Our waterjet head tilts its nozzle about an axis that leans 45 degrees from the upright jet and should cross it at the cutting point. Stacked tolerances put the jet beside that point. We correct this by spacing the nozzle bracket along the leaning axis, and this is the spacer.

It lies between a flange and the bracket's hub, both 60 mm round, 127 mm from the cutting point. The hub's rim has a 0.8 mm chamfer. I expect gaps of 0.2 to 0.8 mm, nominally 0.5, set on each head.

On a 24.5 mm radius, six M4 screws pass at 170, 210, 250, 290, 330 and 370 degrees, and two 4 mm dowels at 190 and 350. The dowels alone place the bracket. Recessed screw heads in the flange reach 20 mm from the axis. A spanner bay 41 mm wide runs from the middle of the hub out at 90 degrees.

It gets wet. Quantity: 200 a year.

Thickness is the working size here. Along an axis at 45 degrees, 0.1 mm of shim moves the upright jet sideways by 0.1 x sin 45 = 0.07 mm.

The blank is laser cut from 304 sheet and lapped to the thickness that its head needs. For the nominal 0.5 mm that means starting from 0.61 mm sheet. Stainless does not rust in the wet joint, where rust would change the setting. Lapping must also keep the faces parallel: a wedge of 0.01 mm across the shim shifts the cutting point by 0.01 x 127 / 58.4 = 0.02 mm.

The outside is 58.4 mm, the flat part of the hub inside its chamfer. The 41 mm hole matches the round end of the spanner bay and leaves the flange's screw heads free. All eight holes are 4.5 mm, dowels included, so the shim never competes with the dowels in placing the bracket.

The model, in build123d:

```python
"""Bracket shim. Sets the bracket along the leaning axis, so that the upright jet meets the cutting point.
It is cut from the next thicker sheet and lapped to suit each head."""

from build123d import *

CLEAR = {3: 3.4, 4: 4.5, 5: 5.5, 6: 6.6}
EDGE = 0.8
BAY_W = 41
OUTPUT_D = 60
SHIM_T = 0.5
BRACKET_SCREWS = (24.5, 6, 170, 40)
BRACKET_DOWELS = (24.5, 2, 190, 160)
UP, DOWN = (Align.CENTER, Align.CENTER, Align.MIN), (Align.CENTER, Align.CENTER, Align.MAX)


def up(z):
    return Pos(0, 0, z)


def circle_of(pattern, z=0):
    """The places on a bolt circle (radius, number, first angle, and the step if they don't go all round)."""
    radius, count, first, *step = pattern
    step = step[0] if step else 360 / count
    return [Rot(0, 0, first + k * step) * Pos(radius, 0, z) for k in range(count)]


def bore(places, d, depth):
    """Holes that go down from each place."""
    with Locations(*places):
        Cylinder(d / 2, depth, align=DOWN, mode=Mode.SUBTRACT)


with BuildPart() as shim:
    Cylinder(OUTPUT_D / 2 - EDGE, SHIM_T, align=UP)
    bore([up(SHIM_T)], BAY_W, SHIM_T)
    bore(circle_of(BRACKET_SCREWS, SHIM_T) + circle_of(BRACKET_DOWELS, SHIM_T), CLEAR[4], SHIM_T)

result = shim.part
```
